A rover's wheel arch has two 25 mm square legs that splay outward at 45 degrees, and this piece ties them together on one side while a folded apron does so on the other. From the arch's centreline and the top of its cover plate, the M5 leg bolts lie 79.7 mm out and 17.9 mm down, and 127.1 mm out and 65.3 mm down, on both sides. The cover plate's underside is 2.5 mm down. At worst the whole rover stands on one wheel, which pushes up with 265 N, 305 mm from the centreline. Rocks pass beneath, so at the centreline nothing may hang lower than 60 mm. Two are needed a year.

This is a flat tie in bending, so a laser-cut plate of 5052-H32 does it without folds or tooling. I use 2.5 mm.

The wheel force acts 202 mm outside the middle of each bolt pair: 265 x 0.202 = 54 N m. At the centre the plate is 48.5 mm deep, so its section modulus is 2.5 x 48.5² / 6 = 980 mm³. Even if the apron took none of the moment, the stress would be 55 MPa.

The lower edge is an arc whose crown lies 54 mm down, inside the rock limit. The ends follow the legs past the lower bolts, and the top edge stays 3 mm below the cover plate. Outer corners have 4 mm radii. Two narrow windows lie inboard of the legs, near the lower edge.

The model, in build123d:

```python
"""Gusset."""

import math
from build123d import *

SHEET = 2.5
CLEAR = {2.5: 2.9, 3: 3.4, 4: 4.5, 5: 5.3, 6: 6.6, 8: 9}  # ISO 273
ARCH_Z = 314
ARCH_HALF = 85
LEG = 25
LEG_SLOPE = 45
LEG_GAP = 3
LEG_TOP_Z = ARCH_Z - SHEET - LEG_GAP
GUSSET_BOLTS_S = (5, 72)
APRON_S = 85
GUSSET_CROWN_Z = 260
GUSSET_SPRING_S = 58
GUSSET_WINDOW = [(46, 269), (78, 269), (86, 261)]


def polar(radius, angle):
    return radius * math.cos(math.radians(angle)), radius * math.sin(math.radians(angle))


def on_leg(s, n=0):
    """Distance out from the centreline, and height above the ground, of the point s down the leg and n out of its upper face."""
    c, d = polar(1, LEG_SLOPE)
    return ARCH_HALF + s * c + n * d, LEG_TOP_Z - s * d + n * c


def both_sides(half):
    """An outline from its right half."""
    return half + [(-x, y) for x, y in reversed(half)]


GUSSET_BOLTS = both_sides([on_leg(s, -LEG / 2) for s in GUSSET_BOLTS_S])

with BuildPart() as gusset:
    with BuildSketch(Pos(0, -ARCH_Z)) as outline:
        with BuildLine():
            edge = Polyline(*both_sides([on_leg(GUSSET_SPRING_S, -LEG), on_leg(APRON_S, -LEG + 1), on_leg(APRON_S), on_leg(0)]))
            ThreePointArc(edge @ 1, (0, GUSSET_CROWN_Z), edge @ 0)
        make_face()
        fillet(outline.vertices(), 4)
        with BuildSketch(mode=Mode.SUBTRACT) as windows:
            Polygon(*GUSSET_WINDOW, align=None)
            fillet(windows.vertices(), 1.3)
            mirror(about=Plane.YZ)
        with Locations(*GUSSET_BOLTS):
            Circle(CLEAR[5] / 2, mode=Mode.SUBTRACT)
    extrude(amount=SHEET)

result = gusset.part
```
